A thumb turns this wheel to scroll and pushes it sideways to click, on an indoor desk device. We need 20,000 a year.

Take the shoulder of the encoder's shaft as datum. The shaft points backwards from it: a 3 mm hexagon, 2.6 long. The shoulder is 8.4 across; the encoder's body, 10.4 across, starts 0.8 in front of it. The whole wheel travels 0.5 mm at the click. A fixed arc of the housing, 7.7 mm in radius, reaches to 0.4 in front of the shoulder; its centre lies 0.4 along the click. It must stop the wheel at 0.5 against a 50 N thumb.

Behind, a fixed ring groove can guide the wheel: 10.6 across outside (but reaching 5.55 from the axis along the click), round a 6.9 pin, mouth 3.0 and floor 7.3 behind the shoulder. The pin's centre lies 0.25 along the click. The rim's room is 24 across, from 3.0 behind to 2.4 in front.

The wheel has three jobs: drive a small shaft, meet a stop, and share side knocks with the groove, so that the encoder doesn't bear them alone. ABS moulds cleanly in a two-part tool at this volume.

At 23 mm the rim keeps 0.5 mm to its room all round, which the click uses up. Twelve shallow hollows, 0.65 mm deep, give the thumb its grip.

A dish in the front, 15.6 mm across, clears the encoder. Its 7.8 mm radius is 0.1 more than the fixed arc's, and the centres are 0.1 apart at full click, so the two meet at 0.5 mm.

The hexagon is 0.1 mm loose, with a crush rib on each flat to take up the play. The hub is 5.6 mm across and as long as the shaft.

On the back a ring 10 mm across and 1 mm thick enters the groove by 4 mm and stops 0.3 short of its floor. It has 0.3 mm of play sideways, so it doesn't rub in normal use. The encoder's shaft has only about 0.06 mm, so it takes the start of a knock, until the ring meets the groove.

CAD program (build123d, mm):

```python
"""Wheel. Its origin is the middle of the rim's rear face, 2 behind the shaft's shoulder; Z points to the front.

WHEEL_Z, WEB_Z and SPIGOT_Z count from the product's back, where the shoulder lies at 8.8.
"""

import math
from build123d import *

UP = (Align.CENTER, Align.CENTER, Align.MIN)
DOWN = (Align.CENTER, Align.CENTER, Align.MAX)
DRAFT = 1
PIN_DRAFT = 0.6
FIT = 0.1  # play between mouldings
CRUSH, CRUSH_R = 0.2, 0.3  # press of the crush ribs across a fit, twice a moulding's scatter; their radius
RIB = 1
ROOT_R = 0.4
WHEEL_D, WHEEL_Z, WHEEL_T = 23, 6.8, 3.5
TEETH = 12
SCALLOP_R, SCALLOP_DEEP = 5.5, 0.65
RING_D, RING_W, RING_H = 19.4, 1, 0.6
TOOTH_EDGE = 0.2
WEB_Z, WEB_T, WHEEL_HUB_D, DISH_D = 7.4, 1.4, 5.6, 15.6
SPIGOT_D = 10
SPIGOT_Z = 1.8
SHAFT_AF, SHAFT_L = 3, 2.6  # hexagon


def lean(height, angle=DRAFT):
    return height * math.tan(math.radians(angle))


web, front = WEB_Z - WHEEL_Z, WHEEL_T + RING_H
inner = RING_D / 2 - RING_W
with BuildPart() as wheel:
    with BuildSketch():
        Circle(WHEEL_D / 2)
        with PolarLocations(WHEEL_D / 2 - SCALLOP_DEEP + SCALLOP_R, TEETH, start_angle=180 / TEETH):
            Circle(SCALLOP_R, mode=Mode.SUBTRACT)
    extrude(amount=WHEEL_T, taper=PIN_DRAFT)
    fillet(wheel.edges().group_by(Axis.Z)[-1], TOOTH_EDGE)
    with Locations((0, 0, -RING_H)):  # a raised ring on each face
        Cylinder(RING_D / 2, WHEEL_T + 2 * RING_H, align=UP)
        Cone(inner, inner - 0.1, web + RING_H, align=UP, mode=Mode.SUBTRACT)
    with Locations((0, 0, front)):
        Cylinder(inner, RING_H + 0.2, align=DOWN, mode=Mode.SUBTRACT)
    with Locations((0, 0, web + WEB_T)):  # dish for the encoder and the housing's fixed arc
        Cone(DISH_D / 2, DISH_D / 2 + lean(front - web - WEB_T), front - web - WEB_T, align=UP, mode=Mode.SUBTRACT)
    spigot_h = WEB_Z - SPIGOT_Z
    with Locations((0, 0, web)):  # spigot and hub
        Cone(SPIGOT_D / 2, SPIGOT_D / 2 + lean(spigot_h), spigot_h, align=DOWN)
        Cone(SPIGOT_D / 2 - RIB, SPIGOT_D / 2 - RIB - lean(spigot_h), spigot_h, align=DOWN, mode=Mode.SUBTRACT)
        Cylinder(WHEEL_HUB_D / 2, SHAFT_L - WEB_T, align=DOWN)
    chamfer(wheel.edges().group_by(Axis.Z)[0], 0.3)
    fillet(wheel.edges().filter_by(GeomType.CIRCLE).filter_by(lambda e: min(abs(e.arc_center.Z - z) for z in (web, web + WEB_T)) < 0.01), ROOT_R)
    with BuildSketch(Plane.XY.offset(web + WEB_T)):  # hexagon with a crush rib on each flat
        RegularPolygon(SHAFT_AF / 2 + FIT / 2, 6, major_radius=False)
        with PolarLocations((SHAFT_AF - CRUSH) / 2 + CRUSH_R, 6, start_angle=30):
            Circle(CRUSH_R, mode=Mode.SUBTRACT)
    extrude(amount=-SHAFT_L, mode=Mode.SUBTRACT)
    with Locations((0, 0, web + WEB_T)):  # lead-in
        Cone(SHAFT_AF / 2 - 0.2, SHAFT_AF / 2 + 0.4, 0.5, align=DOWN, mode=Mode.SUBTRACT)

result = wheel.part
```
